- The stationary face that a holding brake's friction disc is pressed against, inside a servo motor.
- Datum: brake axis, angles from the first screw.
- Friction lining: ring 34 to 41 mm in diameter, pressed on with 135 N; about 0.9 N m of torque through this face.
- Carried on three spacers, 4.5 mm outside, on a 46.5 mm circle at 0°, 120° and 240°. M2.5 screws with 4.7 mm heads pass through.
- A square hub turns in the middle and sweeps 26.2 mm.
- Wires pass at 60°, from radius 21.2 outward.
- The surrounding housing has a 52.5 mm bore.
- The brake's whole working gap is 0.2 mm.
- Dry, up to 120 °C. 30,000 a year.

With a working gap of 0.2 mm, flatness matters most. I blank the plate from DC01 sheet, grind both faces to 1.8 mm and zinc-plate it thinly against rust.

Its outside is 52 mm, which fits the housing with 0.25 mm a side. The 28 mm bore clears the turning hub by 0.9 mm and stays well inside the lining, so the whole friction ring has steel under it.

The screws pass through open notches 2.9 mm wide and not through holes. A hole there would leave a web of only 1.3 mm to the rim, thinner than the sheet, and the punch would tear or bulge it. The notch's sides still take the torque, and the clamped heads keep the plate from shifting outward.

For the wires there is a wider notch, 8 mm across, from radius 20.9. It stops 0.4 mm outside the lining, so the friction face is not interrupted.

The part in build123d (millimetres):

```python
"""Fixed plate."""

from build123d import *

M25_CLEAR = 2.9
BRAKE_D = 52
BRAKE_GROOVE = (27, 41)
BRAKE_SCREW_R = (BRAKE_D + BRAKE_GROOVE[1]) / 4
BRAKE_SCREW_ANGLES = (0, 120, 240)
WIRE_WAY_ANGLE = 60
WIRE_NOTCH_W = 8
WIRE_NOTCH_R = 20.9
PLATE_T = 1.8
PLATE_BORE = 28


def brake_sheet(bore, notch):
    """A brake plate, notched at the three screws and at the wire way."""
    with BuildSketch() as sheet:
        Circle(BRAKE_D / 2)
        Circle(bore / 2, mode=Mode.SUBTRACT)
        with PolarLocations(BRAKE_SCREW_R + notch / 2, len(BRAKE_SCREW_ANGLES), BRAKE_SCREW_ANGLES[0]):
            SlotCenterToCenter(notch, notch, mode=Mode.SUBTRACT)
        with PolarLocations(WIRE_NOTCH_R + WIRE_NOTCH_W, 1, WIRE_WAY_ANGLE):
            RectangleRounded(2 * WIRE_NOTCH_W, WIRE_NOTCH_W, 1.5, mode=Mode.SUBTRACT)
    return sheet.face()


with BuildPart() as plate:
    extrude(brake_sheet(PLATE_BORE, M25_CLEAR), amount=PLATE_T, dir=(0, 0, 1))

result = plate.part
```
